Between the motor and the encoder section of a 70 mm round joint goes a case ring, 11 mm from face to face, that surrounds a 51 mm brake and passes its 1.4 N m on. The motor section in front offers a 67.96 mm spigot 1 mm high, four M2 threads on a 56 mm circle starting at 65 degrees, and a 2 mm dowel at radius 31.25 mm and 22.5 degrees; the section behind brings a 68 mm register 1 mm deep, four M2 screws on a 62.5 mm circle starting at 45 degrees, and a dowel in line with the first. Three motor leads with an 11.8 × 5 mm plug come through at 202 degrees, radius 26.4 mm, and need room beside the brake for a loop. Two thin thermistor leads come through next to them, at 216.5 degrees and radius 26.8 mm, and the brake's own two leads hang in a loop at 345 degrees.

The leads decide the inside. A plain bore small enough to hold the rear screws would leave them no room, so I open it to 65 mm and keep metal only where it works: four lugs of 3 mm radius for the screws and one for the dowels. The wall between them is 2.5 mm.

At the front, a 2 mm thick foot with a 51 mm bore takes the four front screws, whose heads are reached from the open rear. A slot of 16.5 × 8.6 mm in that foot passes the leads with their plug on. One 2.1 mm hole right through serves both dowels, one from each end.

It is turned from 6061 bar with a 68 mm register in front and a 67.96 mm spigot behind, then milled between the lugs. Tumbling takes the sharp edges off the leads' way before anodising.

The part in build123d (millimetres):

```python
"""Brake housing. z runs to the rear from the joint's output face, so the ring's front face lies at z = 52."""

import math
from build123d import *

def polar(radius, angle):
    return radius * math.cos(math.radians(angle)), radius * math.sin(math.radians(angle))


def circle_of(pcd, count, start=0.0):
    return [polar(pcd / 2, start + 360 * k / count) for k in range(count)]


body_d = 70
motor_rear = 52
brake_rear = 63
fit = 0.04
lead_in = 0.3
seam = 0.2
pitch_of = {1.6: 0.35, 2: 0.4, 2.5: 0.45, 3: 0.5}
clear_of = {2: 2.2, 2.5: 2.7}
dowel_clear = 2.1
spigot_d, spigot_h = 68, 1  # each housing stands on the one before
motor_top = motor_rear + spigot_h
brake_top = brake_rear + spigot_h
room_d, room_core_d, lug_r, lug_blend = 65, 56, 3, 2.6  # the room between the screw lugs
case_pcd, foot_pcd, foot_bore, foot_top = 62.5, 56, 51, 55
case_screws = circle_of(case_pcd, 4, 45)
case_thread = 5.5
foot_screws = circle_of(foot_pcd, 4, 65)
case_dowel = polar(case_pcd / 2, 22.5)
motor_lead_angle = 202
lead_r = 26.4
lead_slot = (16.5, 8.6)
way_corner = 1.6
brake_housing_section = [
    (body_d, motor_rear, seam), (body_d, brake_rear, seam / 2), (spigot_d - fit, brake_rear), (spigot_d - fit, brake_top, lead_in),
    (room_core_d, brake_top), (room_core_d, foot_top), (foot_bore, foot_top), (foot_bore, motor_top),
    (spigot_d, motor_top), (spigot_d, motor_rear, lead_in)]


def across(radius, angle, z=0.0):
    """A place on a circle whose x runs along the circle and whose y points at the axis."""
    return Location((*polar(radius, angle), z), angle + 90)


def corners(rows):
    """The (radius, z) points of a turned section, with its chamfers cut."""
    plain, points = [Vector(row[0] / 2, row[1]) for row in rows], []
    for k, row in enumerate(rows):
        if len(row) == 2:
            points.append(plain[k])
        else:
            points += [plain[k] + (other - plain[k]).normalized() * row[2] for other in (plain[k - 1], plain[(k + 1) % len(rows)])]
    return [(p.X, p.Y) for p in points]


def turned(rows):
    with BuildSketch(Plane.XZ) as sketch:
        Polygon(*corners(rows), align=None)
    return sketch.sketch


def spots(points, d, z):
    with BuildSketch(Plane.XY.offset(z)) as sketch:
        with Locations(*points):
            Circle(d / 2)
    return sketch.sketch


def drill(points, d, start, end):
    extrude(spots(points, d, start), end - start, mode=Mode.SUBTRACT)


def core_depth(d, depth):
    return depth + 3 * pitch_of[d]


def tap_blind(points, d, start, depth, way=1):
    drill(points, d, start, start + way * depth)
    drill(points, d - pitch_of[d], start, start + way * core_depth(d, depth))


def at_radius(vertices, radius):
    return [v for v in vertices if abs(math.hypot(v.X, v.Y) - radius) < 0.001]


def near(vertices, points, reach):
    return [v for v in vertices if any(math.dist((v.X, v.Y), p) < reach for p in points)]


def room(screws, z=0.0):
    """The inside of a housing: round, with a lug for each screw and one for the dowel."""
    lugs = [*screws, case_dowel]
    with BuildSketch(Plane.XY.offset(z)) as sketch:
        Circle(room_d / 2)
        with Locations(*lugs):
            Circle(lug_r, mode=Mode.SUBTRACT)
        fillet(near(at_radius(sketch.vertices(), room_d / 2), lugs, lug_r + 0.1), lug_blend)
    return sketch.sketch


def lead_way(z=0.0):
    """The motor's leads pass it with their plug on."""
    with BuildSketch(Plane.XY.offset(z)) as sketch:
        with Locations(across(lead_r, motor_lead_angle)):
            RectangleRounded(*lead_slot, way_corner)
    return sketch.sketch


with BuildPart() as part:
    revolve(turned(brake_housing_section), Axis.Z)
    extrude(room(case_screws, foot_top), brake_top - foot_top, mode=Mode.SUBTRACT)
    extrude(lead_way(motor_top), foot_top - motor_top, mode=Mode.SUBTRACT)
    drill(foot_screws, clear_of[2], motor_top, foot_top)
    tap_blind(case_screws, 2, brake_top, case_thread, way=-1)
    drill([case_dowel], dowel_clear, motor_top, brake_top)

result = part.part
```
